One frame must hold nine servos and four knuckles in a robot hand. x is across, y palm to back, z to the fingertips.

- Knuckle axles: y 20; x -43.5, -14.5, 14.5, 43.5; z 104, 111.5, 113.5, 106. Holders bolt on at y 26, 20 mm below each axle.
- Servos: 28.5 x 46.5 x 34 mm, shaft 11.25 from one end, M2.5 holes 3 deep in the sides.
- Knuckle servos: shafts along x, cases outward from x ±13.1 and ±55.5; shafts 24.2 and 26.8 behind the axles, 23.5 and 19.25 below.
- Tendon servos: two with shafts along z at x ±50.25, y 75.25, cases z 112 to 146; two with shafts along x at y 101, z 131.75, cases outward from x ±17.
- Fold servo: shaft along x at y 18.25, z 69; case x -49.5 to -15.5.
- Fold servo's yoke: the frame folds 60° in it. Its arms, 11 mm in radius round the shaft, stand at x -56.6 to -51.5 and -13.3 to -8.2; unfolded, the frame rests on them at z 66.5 and 69.75.
- Wings of the two outer holders: two M3 screws each, at x ±62, y 29.5, 7 and 25.3 mm below the axle.
- Palm pad: two M3 screws from below, at x 5 and 44, y 17, z 76. Rear housing: two M3 screws through the deck, at x ±9.6, y 141.

Each knuckle gives 1.9 N m, each tendon pulls 113 N toward its servo, and the fold servo gives 3 N m. The servos are set to shut down at 50 °C. Servos must come out for service. 100 a year.

Nine servos in three directions leave a shape of bays and thin walls. Printing makes it in one piece without tooling, which suits 100 a year, and PLA keeps the folding section light. PLA softens near 60 °C, so the servos' shutdown at 50 °C must stay set. It is printed on its deck at 40% infill, and the supports come out of the open bays.

The knuckle and tendon servos slide in from the back. The outer knuckle servos' bays have 0.25 mm of play above and flared mouths. Screw seats are 2.5 mm thick, so an M2.5 x 5 ends 0.5 mm short of the floor of a 3 mm hole. Under each knuckle servo the two holes nearest the shaft are 2.7 mm and locate the case; the far two are 2.9 mm.

The tendons pull the knuckles backward. A keel 8 mm wide and struts behind the holders pass that pull to a cross beam 17.5 mm high. The fold servo hangs on a 5 mm tongue with three ribs, whose root flares into the floor. Heat-set inserts take the holders' bolts, because those joints are opened for service.

The part in FreeCAD (millimetres):

```python
"""Finger frame. Four-finger lower palm: two side blocks and two towers under a deck, round nine servos."""

import math
import FreeCAD as App
import Part
from FreeCAD import Vector


class Finger:
    def __init__(self, x, z, hand):
        self.x, self.z, self.hand = x, z, hand


XM_W, XM_L, XM_D, XM_NOSE = 28.5, 46.5, 34, 11.25
XM_TAIL = XM_L - XM_NOSE
XM_CORNER_X, XM_CORNER_Y = 11, (8, -32)  # M2.5 on 22 x 40
XM_SIDE_Y = (-4, -28)
XM_SIDE_Z = (-11, -23)
XM_HORN_T = 2
XM_SOCKET_AT, XM_NOTCH = (11.5, -16), (13, 6)  # a bus socket stands in a notch, so long and deep, in each edge of the back
PLUG_T = 3.8
PITCH, AXLE_Y = 29, 20
FINGERS = {"little": Finger(-1.5 * PITCH, 104, -1), "ring": Finger(-PITCH / 2, 111.5, 1), "middle": Finger(PITCH / 2, 113.5, -1), "index": Finger(1.5 * PITCH, 106, 1)}
SIDES = ((-1, "little", "ring"), (1, "index", "middle"))  # side of the palm, outer and inner finger
MODULE = 0.8
PINION_TEETH = 17
AXLE_TEETH = 34
GEAR_IN, GEAR_W = 3.8, 5.5  # the axle gear: inner face from the digit's middle, and width
GEAR_GAP, PINION_W, PINION_CLEAR = 3.7, 4.2, 0.3  # the small gears: gap to the servo, width, and gap to the carrier
GEAR_OUT, PINION_TOP = GEAR_IN + GEAR_W, GEAR_GAP + PINION_W
PINION_R = MODULE * (PINION_TEETH + 2) / 2
IDLER_REACH = MODULE * (PINION_TEETH + AXLE_TEETH) / 2 + 0.1  # with room for the scatter of the printed seats
IDLER_DROP = {"outer": 8.25, "inner": 12.5}  # below the axle; the servos' seats fall on whole layers of the print
HOLDER_IN = 9.6
HOLDER_OUT = 14.4
HOLDER_R = 11
HOLDER_BACK = 12.6
BRIDGE_Y = (-1, 6)
BRIDGE_Z = (-23.3, -14.8)
BOLT_X = (-2.5, 7.5)
BOLT_Z = -20
WING_X = (13.5, 33.8)
WING_Y = (4, 9.5)
WING_Z = (-37.5, -1.5)
WING_HOLE_X = 18.5
WING_HOLE_Z = (-7, -25.3)
PULLEY_R = 11
PULLEY_RIM_R = 12.5
TENDON_D = 0.99
GROOVE_Z = (0.7, 2.5, 4)  # floor, top of the root and top of the slope: room for a dead turn, which takes the pull off the knot
CREASE_Z = 69
TONGUE_Y = 17
CREASE_Y = 18.25
CREASE_X = -49.5
YOKE_R = 11
YOKE_T = 5.1
FLOOR, PLAY, BAY_PLAY, RIB_T, HAUNCH = 4, 0.2, 0.25, 2.5, 10
SEAT_T, SERVO_HOLE_D, FREE_HOLE_D = 2.5, 2.7, 2.9  # an M2.5 x 5 stops 0.5 short of the floor of a side hole; ISO 273 fine and medium
BLOCK_Y, BLOCK_TOP, BLOCK_STEP_X, BLOCK_X = (42, 89, 100), 8, 81.5, 88.5
TOWER_X, TOWER_Y, TOWER_TOP = (61.7, 66), (45.5, 88, 100), 147.5
TOWER_RIB_X, RIB_Y, RIB_TOP = 56.5, (44, 48), 137  # the stepped ribs on the towers' fronts
PLUG_SLOT_X = (34.5, 45)  # the outer tendon servos' leads come up through the deck behind the fingers
DECK_Y, DECK_Z, DECK_X, SLOT_X, SLOT_END = (60, 130, 147), (146, 150.5), 57, 15, 131
OUTER_T_AT, INNER_T_AT = (50.25, 75.25), (17, 101)  # the tendon servos' axes; under load their cases bear on each other and on the beam
BEAM_Y, BEAM_Z, KEEL_W = (57, 60.8), (104.5, 122), 8
SILL_X, SILL_Y, SILL_Z, SILL_SCREWS = (0.5, 52), (12, 26), (76, 82.5), (5, 44)
HOUSING_SCREWS = (-9.6, 9.6)
HOUSING_SCREW_Y = 141
HOUSING_GRIP = 2.5
X, Y, Z = Vector(1, 0, 0), Vector(0, 1, 0), Vector(0, 0, 1)


class Train:
    """A knuckle drive seen along its axle: the idler stands on the servo's upper front corner screw."""

    def __init__(self, kind):
        self.idler = (math.sqrt(IDLER_REACH**2 - IDLER_DROP[kind] ** 2), -IDLER_DROP[kind])
        y, z = self.idler[0] + XM_CORNER_Y[0], self.idler[1] - XM_CORNER_X
        self.horn = (y, z)
        self.top, self.bottom = z + XM_W / 2, z - XM_W / 2
        self.front, self.back = y - XM_NOSE, y + XM_TAIL


def frame(origin, z_dir, y_dir):
    return App.Placement(Vector(*origin), App.Rotation(y_dir.cross(z_dir), y_dir, z_dir, "ZXY"))


def point(at, *xyz):
    return at.multVec(Vector(*xyz))


def way(at, direction):
    return at.Rotation.multVec(direction)


def knuckle_servo_at(kind, hand):
    """In the knuckle frame. Outer servos lie outboard of their gears, inner ones behind the knuckle."""
    face, horn = (GEAR_OUT - PINION_TOP, hand) if kind == "inner" else (GEAR_IN + PINION_CLEAR + PINION_TOP, -hand)
    return frame((hand * face, *Train(kind).horn), X * horn, -Y)


def kind_of(name):
    return "outer" if abs(FINGERS[name].x) > PITCH else "inner"


def knuckle_at(name):
    return App.Placement(Vector(FINGERS[name].x, AXLE_Y, FINGERS[name].z), App.Rotation())


def tendon_servo_at(kind, side):
    if kind == "outer":
        return frame((side * OUTER_T_AT[0], OUTER_T_AT[1], DECK_Z[0] - XM_D), -Z, X * side)
    return frame((side * INNER_T_AT[0], INNER_T_AT[1], DECK_Z[0] - XM_W / 2), X * -side, -Y)


def side_holes(servo, toward, rows=XM_SIDE_Y):
    """The side holes in that face of a large servo which looks toward a direction."""
    x = XM_W / 2 * round(way(servo, X).dot(toward))
    return [point(servo, x, y, z) for y in rows for z in XM_SIDE_Z]


def back_holes(servo):
    return [point(servo, x, y, -XM_D) for x in (-XM_CORNER_X, XM_CORNER_X) for y in XM_CORNER_Y]


FINGER_CREASE = frame((CREASE_X, CREASE_Y, CREASE_Z), -X, Z)
palm = None


def add(*shapes):
    global palm
    palm = shapes[0] if palm is None else palm.fuse(shapes).removeSplitter()


def cut(*shapes):
    global palm
    palm = palm.cut(shapes).removeSplitter()


def block(x, y, z):
    return Part.makeBox(abs(x[1] - x[0]), abs(y[1] - y[0]), abs(z[1] - z[0]), Vector(min(x), min(y), min(z)))


def slab(axis, corners, ends, at=App.Placement()):
    """A polygon extruded between two ends on an axis; its corners are given in the other two axes."""
    low = min(ends)
    spots = [{"x": (low, a, b), "y": (a, low, b), "z": (a, b, low)}[axis] for a, b in corners]
    points = [point(at, *p) for p in spots]
    outline = Part.Face(Part.makePolygon(points + points[:1]))
    return outline.extrude(way(at, {"x": X, "y": Y, "z": Z}[axis]) * (max(ends) - low))


def rod(starts, direction, d, length):
    return [Part.makeCylinder(d / 2, length, Vector(*p), direction) for p in starts]


def screw_holes(faces, out, d, grip, head_d=0, head_room=0):
    """Clearance holes from the face that is clamped, outward, with room for the heads."""
    holes = rod(faces, out, d, grip)
    if head_room:
        holes += rod([Vector(*p) + out * grip for p in faces], out, head_d, head_room)
    return holes


def servo_screw_holes(faces, out, head_room=2, close=2):
    """The first holes, next to the horn, are a close fit, so that their screws also locate the servo; the far ones are free."""
    holes = []
    for k, face in enumerate(faces):
        holes += screw_holes([face], out, SERVO_HOLE_D if k < close else FREE_HOLE_D, SEAT_T, 5.2, head_room)
    return holes


def cone(starts, direction, first_d, last_d, length):
    return [Part.makeCone(first_d / 2, last_d / 2, length, p, direction) for p in starts]


def bay(x, front, back, end, low, high):
    """Room for a servo that slides in from the back along its floor, with a flared mouth."""
    top = high + BAY_PLAY
    return slab("x", [(front - PLAY, low), (back, low), (back + 3, low - 1), (end, low - 1), (end, top + 1), (back + 3, top + 1), (back, top), (front - PLAY, top)], x)


def plug_windows(sockets, depth, length=11):
    """Openings in the wall behind a servo's back, through which its plugs pass."""
    corners = [(i * length / 2, k * (PLUG_T / 2 + 0.5)) for i, k in ((-1, -1), (1, -1), (1, 1), (-1, 1))]
    return [slab("z", corners, (0, depth), at) for at in sockets]


def insert_holes(mouths, inward, d):
    """For heat-set inserts 4 long."""
    return rod(mouths, inward, d + 1, 5)


def back_sockets(at, notch, depth):
    return [frame((side * at[0], at[1], notch[1] - depth), -Z, X * side) for side in (-1, 1)]


XM_SOCKETS = back_sockets(XM_SOCKET_AT, XM_NOTCH, XM_D)


def bolt_holes(hand):
    return [(hand * x, BRIDGE_Y[1], BOLT_Z) for x in BOLT_X]


def knuckle_wall(knuckle, kind, hand, bottom):
    """The wall that a holder is bolted to"""
    x, y, z = knuckle.Base
    gears = Train(kind)
    add(block((x - PITCH / 2, x + PITCH / 2), (y + BRIDGE_Y[1], y + HOLDER_BACK), (bottom, z + BRIDGE_Z[1] - 0.2)))
    cut(*rod([point(knuckle, hand * (GEAR_IN - 0.5), *gears.idler)], X * hand, 2 * PINION_R + 1, GEAR_W + 1.5))
    if kind == "inner":  # open behind the insert that lies under the idler
        cut(block((x + hand * (GEAR_IN - 0.5), x + hand * (GEAR_OUT + 1)), (y + BRIDGE_Y[1] + 4, y + HOLDER_BACK), (z + BOLT_Z, z + BRIDGE_Z[1])))


def top_holes(servo):
    return [p for p in side_holes(servo, Z, XM_SIDE_Y[:1]) if abs(p.x) > TOWER_X[1] + 3]


def deck_holes(kind, side):
    return back_holes(tendon_servo_at(kind, side)) if kind == "outer" else side_holes(tendon_servo_at(kind, side), Z)


def wing_holes(name, y):
    return [point(knuckle_at(name), FINGERS[name].hand * WING_HOLE_X, y, z) for z in WING_HOLE_Z]


def tendon_run(name):
    """The free run of a tendon, from the guide behind its knuckle to its pulley."""
    start, groove = point(knuckle_at(name), 0, HOLDER_BACK, 0), XM_HORN_T + GROOVE_Z[1] - TENDON_D / 2
    side = 1 if start.x > 0 else -1
    if abs(start.x) > PITCH:
        return start, point(tendon_servo_at("outer", side), 0, 0, groove) - X * (side * PULLEY_R)
    return start, point(tendon_servo_at("inner", side), 0, 0, groove) - Z * PULLEY_R


outer, inner = Train("outer"), Train("inner")
inner_front, inner_back = AXLE_Y + inner.front, AXLE_Y + inner.back
servos = {name: knuckle_at(name) * knuckle_servo_at(kind_of(name), f.hand) for name, f in FINGERS.items()}
face = servos["index"].Base.x
floor = FINGERS["ring"].z + inner.bottom - FLOOR
crease = (CREASE_X - PLAY, CREASE_X + XM_D + PLAY)

for side, out, mid in SIDES:
    across = lambda *xs: [side * x for x in xs]
    mirrored = lambda *corners: [(side * x, y) for x, y in corners]
    low, high, front = FINGERS[out].z + outer.bottom, FINGERS[out].z + outer.top, AXLE_Y + outer.front
    add(block(across(0, face - 7), (AXLE_Y + BRIDGE_Y[1], inner_back), (floor, FINGERS[mid].z + inner.bottom)))
    add(block(across(face - 7.5, face - 0.5), (front - 3, BLOCK_Y[1] - 4), (low - FLOOR, floor + FLOOR)))
    add(block(across(face - 1, BLOCK_STEP_X), (front - 3, BLOCK_Y[1] - 4), (low - FLOOR, low)))
    # side block: front wall behind the holder's wing, and top plate
    add(block(across(face + 1, FINGERS["index"].x + WING_X[1]), (AXLE_Y + WING_Y[1], front - PLAY), (FINGERS[out].z + WING_Z[0], high)))
    add(slab("z", mirrored((face - PLAY, BEAM_Y[0]), (TOWER_X[0] - 2, BLOCK_Y[0]), (BLOCK_X, BLOCK_Y[0]), (BLOCK_X, BLOCK_Y[1]), (BLOCK_STEP_X, BLOCK_Y[2]), (TOWER_X[0] - 4, BLOCK_Y[2]), (face - PLAY, BLOCK_Y[1] - 4)), (high, high + BLOCK_TOP)))
    add(block(across(face + 3, FINGERS["index"].x + WING_X[1]), (AXLE_Y + WING_Y[1], BLOCK_Y[0]), (high, high + 2.5)))  # ties the front wall to the top plate, over the upper wing screw's insert
    cut(bay(across(face - PLAY, face + XM_D), front, AXLE_Y + outer.back, BLOCK_Y[2], low, high))
    add(*cone([p + Z * BAY_PLAY for p in top_holes(servos[out])], -Z, 8, 5, BAY_PLAY))  # a ramped pad under the upper screw
    # tower wall, ending short where the pulley's way thins it, with the lug for a cable tie
    add(slab("z", mirrored((TOWER_X[0], TOWER_Y[0]), (TOWER_X[1], TOWER_Y[0]), (TOWER_X[1], TOWER_Y[1]), (TOWER_X[0] + 1.3, TOWER_Y[2] - 5), (TOWER_X[0], TOWER_Y[2] - 5)), (high + 1, TOWER_TOP + side)))
    cut(block(across(*TOWER_X), (TOWER_Y[1] + 2, TOWER_Y[2]), (high + BLOCK_TOP, DECK_Z[0] - XM_D)))
    add(block(across(TOWER_X[1], 74.5), (46, 48.2), (high + 1, high + BLOCK_TOP + 14)))
    cut(block(across(TOWER_X[1] + 0.6, 69.8), (46, 48.2), (high + BLOCK_TOP + 1, high + BLOCK_TOP + 8)))
    add(block(across(TOWER_RIB_X, TOWER_X[0]), (TOWER_Y[0], DECK_Y[0]), (TOWER_TOP + side - FLOOR, TOWER_TOP + side)))
    add(block(across(TOWER_RIB_X, TOWER_X[0]), RIB_Y, (high + 1, RIB_TOP)))
    # rib between two fingers, and half of the deck
    add(block(across(PITCH - 2, PITCH + 2), RIB_Y, (BEAM_Z[0], RIB_TOP)))
    add(block(across(PITCH - 2, PITCH + 2), (TOWER_Y[0], DECK_Y[0]), (BEAM_Z[0], TOWER_TOP + side)))
    add(slab("z", mirrored((SLOT_X, DECK_Y[0]), (TOWER_X[1] - 2, DECK_Y[0]), (TOWER_X[1] - 2, TOWER_Y[1]), (DECK_X, TOWER_Y[2]), (DECK_X, DECK_Y[1]), (TOWER_X[0], DECK_Y[1]), (TOWER_X[0], DECK_Y[2]), (0, DECK_Y[2]), (0, SLOT_END), (SLOT_X, SLOT_END)), DECK_Z))
    add(block(across(0, TOWER_X[0]), BEAM_Y, BEAM_Z))
    # keel and struts: the holders lean on their ends, so that the tendons' pull passes straight to the beam
    add(block(across(0, KEEL_W / 2), (AXLE_Y + HOLDER_BACK, BEAM_Y[1]), (floor, FINGERS[mid].z)))
    add(block(across(0, KEEL_W / 2), (BEAM_Y[1], inner_back), (floor, BEAM_Z[0])))
    add(block(across(PITCH / 2 + HOLDER_IN, 1.5 * PITCH - HOLDER_IN), (AXLE_Y + HOLDER_BACK, BEAM_Y[1]), (FINGERS[mid].z + inner.top + 0.25, FINGERS[out].z + 4)))
for name, f in FINGERS.items():
    knuckle_wall(knuckle_at(name), kind_of(name), f.hand, floor)
for side, out, _ in SIDES:  # room for the winged holders
    x, y, z = knuckle_at(out).Base
    cut(block((x + side * (WING_X[0] - PLAY), x + side * PITCH), (0, y + WING_Y[1]), (0, z)))
    cut(block((x + side * HOLDER_IN, x + side * (HOLDER_OUT + PLAY)), (0, y + HOLDER_BACK), (z + BRIDGE_Z[1] + 1, z + HOLDER_R)))
# the crease servo cuts under the ring finger's wall: a haunch below the knuckle servo's horn holds that wall to the floor
y, z = AXLE_Y + HOLDER_BACK, floor + FLOOR
add(slab("x", [(y, z), (y + HAUNCH, z), (y, z + HAUNCH)], (servos["ring"].Base.x + 0.3, -KEEL_W / 2)))
add(block(SILL_X, SILL_Y, SILL_Z))
# the finger crease servo hangs on a ribbed tongue
back, tail = CREASE_Y + XM_W / 2, CREASE_Z - XM_TAIL + 2.5
cut(block(crease, (0, back), (0, CREASE_Z + XM_NOSE + PLAY)))
cut(block(crease, (0, inner_front), (floor + FLOOR, CREASE_Z + XM_NOSE + PLAY)))
edges = (crease[0] + 1, crease[1] - 3.5)  # its lead leaves beside the tongue
add(slab("y", [(edges[0], floor + 1), (edges[0], tail + 8), (edges[0] + 6, tail), (edges[1] - 3.5, tail), (edges[1], tail + 8), (edges[1], floor + 1)], (back, back + 5)))
for x in (edges[0], CREASE_X + XM_D / 2, edges[1] - RIB_T):  # between the screws
    add(slab("x", [(back + 1, floor + 1), (back + 24, floor + 1), (back + 5, tail + 8), (back + 1, tail + 8)], (x, x + RIB_T)))
# above the lead the tongue's root flares toward the keel, and runs out over the yoke's arm
add(slab("y", [(edges[1], floor - HAUNCH), (crease[1] + 1, floor - 1.5), (-KEEL_W / 2, floor - 1.5), (0, floor), (edges[1], floor)], (back, back + 5)))
cut(*servo_screw_holes(side_holes(FINGER_CREASE, Y), Y, 5 - SEAT_T))
cut(*rod([(CREASE_X - XM_HORN_T - YOKE_T - 0.4, CREASE_Y, CREASE_Z)], X, 2 * YOKE_R + 1.2, XM_D + PLAY + 2 * (XM_HORN_T + YOKE_T + 0.4)))
# the outer tendon servos and their pulleys slide in from the back
reach = OUTER_T_AT[0] + PULLEY_RIM_R + 0.6
cut(block((-reach, reach), (BEAM_Y[1], DECK_Y[1]), (BEAM_Z[0] + 0.3, DECK_Z[0] - XM_D)))
cut(block((-TOWER_X[0], TOWER_X[0]), (BEAM_Y[1], DECK_Y[1]), (DECK_Z[0] - XM_D, DECK_Z[0])))
add(block((1 - SLOT_X, SLOT_X - 1), (BEAM_Y[0] - 2, BEAM_Y[1] + 6), BEAM_Z))  # stiffens the beam behind the keel
for name, f in FINGERS.items():  # the knuckle servos slide in from the back, with their gears
    z = f.z + Train(kind_of(name)).idler[1]
    cut(block((f.x + f.hand * (GEAR_IN - 1), f.x + f.hand * (GEAR_OUT + 1)), (BEAM_Y[0] - 2, BLOCK_Y[2]), (z, z + PINION_R + 0.5)))
for servo in servos.values():
    cut(*servo_screw_holes(side_holes(servo, -Z), -Z, 3.5))
cut(*servo_screw_holes([p for _, out, _ in SIDES for p in top_holes(servos[out])], Z, BLOCK_TOP - SEAT_T))
cut(*insert_holes([point(knuckle_at(name), *p) for name, f in FINGERS.items() for p in bolt_holes(f.hand)], Y, 2.5))
cut(*servo_screw_holes([p for side in (-1, 1) for p in deck_holes("outer", side) + deck_holes("inner", side)], Z, BLOCK_TOP - SEAT_T, close=0))
for at in [tendon_servo_at("outer", side) * socket for side in (-1, 1) for socket in XM_SOCKETS]:
    x, y, _ = at.Base
    cut(*plug_windows([at], XM_NOTCH[1] + 3))
    cut(block([edge * x / abs(x) for edge in PLUG_SLOT_X], (y - 2.4, y + 2.4), DECK_Z))
cut(*insert_holes([p for _, out, _ in SIDES for p in wing_holes(out, WING_Y[1])], Y, 3))
for name in FINGERS:  # the inner tendons pass through the beam, the outer ones through a notch in its lower edge
    start, end = tendon_run(name)
    if kind_of(name) == "inner":
        cut(*rod([start + (end - start) * 0.2], end - start, 3, (end - start).Length * 0.5))
    else:
        x, _, z = start + (end - start) * ((BEAM_Y[1] - start.y) / (end.y - start.y))
        cut(block((x - 2, x + 2), BEAM_Y, (BEAM_Z[0], z + 1.5)))
cut(*insert_holes([(x, TONGUE_Y, SILL_Z[0]) for x in SILL_SCREWS], Z, 3))
cut(*screw_holes([(x, HOUSING_SCREW_Y, DECK_Z[0]) for x in HOUSING_SCREWS], Z, 3.3, HOUSING_GRIP, 6, 2))

result = palm
Part.show(result)
```
